On a shuttle's nose the painted ABS front panel ends just below the headlamps. This part closes the opening behind that edge.

Datum: the foremost point of the panel's top edge; sizes run back and to each side.
- The edge is bowed to a 2,800 mm radius, reaches 587 mm each side and has 130 mm corners. It ends 135 mm back at each side. The part lies on top of it.
- The headlamps begin 3 mm above the edge.
- A steel beam, 385 mm to each side, has its front face 110 mm back. Stay clear of it.
- A sensor bracket stands 5 mm above the part, on two ABS bosses glued to it. Two 4.8 mm tapping screws, 42 mm each side and 7.6 mm back, go down through bracket and bosses into the part.
- Two sensor leads with their plugs pass 78 mm each side, about 12 mm back.
- It sees sun and rain. 100 a year.

The opening is flat, so a flat sheet closes it. I rout it from 3 mm ABS; a laser would melt the edges and give off hydrogen cyanide. It fills the height under the lamps, and because the panel is ABS too, it can be glued on: both grow alike in the sun, and the glue isn't sheared. But bare ABS turns brittle in the sun, so I buy the sheet with a UV-stable ASA cap on one face, 3 mm thick in all, and lay it with the cap upward. The bare ABS face is then glued to the panel, and the bosses hold on ASA as well as on ABS. The ledge would fit upside down too, so the drawing marks the capped face.

The front edge repeats the panel's bow and corners. The rear edge runs from 60 mm back near the middle to about 100 mm near the sides, which leaves some 20 mm to the beam's ends. The sheet stops 135 mm back at each side.

Two slots, 28 mm wide, let the leads through. They are open at the rear, so a lead with its plug already fitted can be slid in from behind. About 5 mm of sheet is left in front of each slot, and the panel's edge supports it there.

The two 3.8 mm pilot holes take the bracket's screws, which hold the ledge's middle to the bracket.

The model, in build123d:

```python
"""Lamp ledge. Closes the nose between the fascia's top edge and the lamps; the leads of LiDAR and camera pass its two slots.
x runs to the left, y to the rear and z up from the underside; the brief's datum lies at x = 0, y = -499.6."""

import math
from build123d import *

SIDES = (1, -1)  # left, right
SKIN = 3  # ABS sheet with its ASA cap, which is the upper face
WING_X = 614
SEAM_Y = -365  # the fascia, which is the front panel, ends here at each side
CUT = Mode.SUBTRACT
UP = (0, 0, 1)
PILOT = 3.8


def oblong(x0, x1, y0, y1, r=0):
    """The corners of a rectangle, for outline()."""
    return [(x0, y0, r), (x1, y0, r), (x1, y1, r), (x0, y1, r)]


def rim(points, inset=0):
    """The edges of a closed figure through corners (u, v) or (u, v, radius), moved inward by inset."""
    spots = [Vector(p[0], p[1]) for p in points]
    sense = math.copysign(1, sum(a.cross(b).Z for a, b in zip(spots, spots[1:] + spots[:1])))
    turns = []
    for k, p in enumerate(spots):
        a, b = (p - spots[k - 1]).normalized(), (spots[(k + 1) % len(spots)] - p).normalized()
        angle = math.atan2(a.cross(b).Z, a.dot(b))
        p += Vector(-a.Y - b.Y, a.X + b.X) * (sense * inset / (1 + a.dot(b)))
        r = points[k][2] - math.copysign(1, angle * sense) * inset if len(points[k]) > 2 and points[k][2] else 0
        run = r * math.tan(abs(angle) / 2)
        turns.append((p - a * run, p + (b - a).normalized() * (r / math.cos(angle / 2) - r), p + b * run) if r else (p,))
    edges = []
    for here, there in zip(turns, turns[1:] + turns[:1]):
        if len(here) == 3:
            edges.append(Edge.make_three_point_arc(*here))
        if (there[0] - here[-1]).length > 1e-6:
            edges.append(Edge.make_line(here[-1], there[0]))
    return edges


def outline(points, inset=0):
    return Wire(rim(points, inset))


def plan(z, front, half, back, r, bow):
    """A body section at height z: a front bowed to the radius bow, straight sides and back, corners of radius r."""
    sine = (half - r) / (bow - r)
    angle = math.asin(sine)
    y = front + bow - (bow - r) * math.cos(angle)
    edges = [Edge.make_three_point_arc((-bow * sine, y - r * math.cos(angle), z), (0, front, z), (bow * sine, y - r * math.cos(angle), z))]
    for s in SIDES:
        nose = [(s * (half - r + r * math.sin(a)), y - r * math.cos(a), z) for a in (angle, angle / 2 + math.pi / 4, math.pi / 2)]
        tail = [(s * (half - r + r * math.cos(a)), back - r + r * math.sin(a), z) for a in (0, math.pi / 4, math.pi / 2)]
        first, second = (nose, tail) if s > 0 else (tail[::-1], nose[::-1])
        edges += [Edge.make_three_point_arc(*first), Edge.make_line(first[2], second[0]), Edge.make_three_point_arc(*second)]
        if s > 0:
            edges.append(Edge.make_line((half - r, back, z), (r - half, back, z)))
    return Wire(edges)


def inside(rows, column, z, depth):
    """Where the first straight band of rows lies at height z, so deep under its face; column 3 is the front, 4 the side."""
    slope = (rows[1][column] - rows[0][column]) / (rows[1][1] - rows[0][1])
    return rows[0][column] + slope * (z - rows[0][1]) + math.copysign(depth * math.hypot(1, slope), slope)


CREASE = 680
LEDGE = 712
FASCIA_BOW = 2800
FASCIA_ROWS = [(0, 60, 110, -494, WING_X, -100), (8, CREASE, 146, -538, WING_X, 0), (0, 730, 120, -478, 572, -40)]
LEDGE_SCREWS = [(s * 42, -492) for s in SIDES]

front, half = inside(FASCIA_ROWS[1:], 3, LEDGE, 0), inside(FASCIA_ROWS[1:], 4, LEDGE, 0)
with BuildPart() as part:
    with BuildSketch():
        add(Face(plan(0, front, half, 0, 130, FASCIA_BOW)))
        add(Face(outline([(s * x, y, r) for s in SIDES for x, y, r in ((100, -440, 0), (490, -400, 30), (500, SEAM_Y, 0), (700, SEAM_Y, 0), (700, 100, 0))[::s]])), mode=CUT)
        for s in SIDES:
            add(Face(outline(oblong(s * 64, s * 92, -493, -400, 8))), mode=CUT)
        with Locations(*LEDGE_SCREWS):
            Circle(PILOT / 2, mode=CUT)
    extrude(amount=SKIN, dir=UP)

result = part.part
```
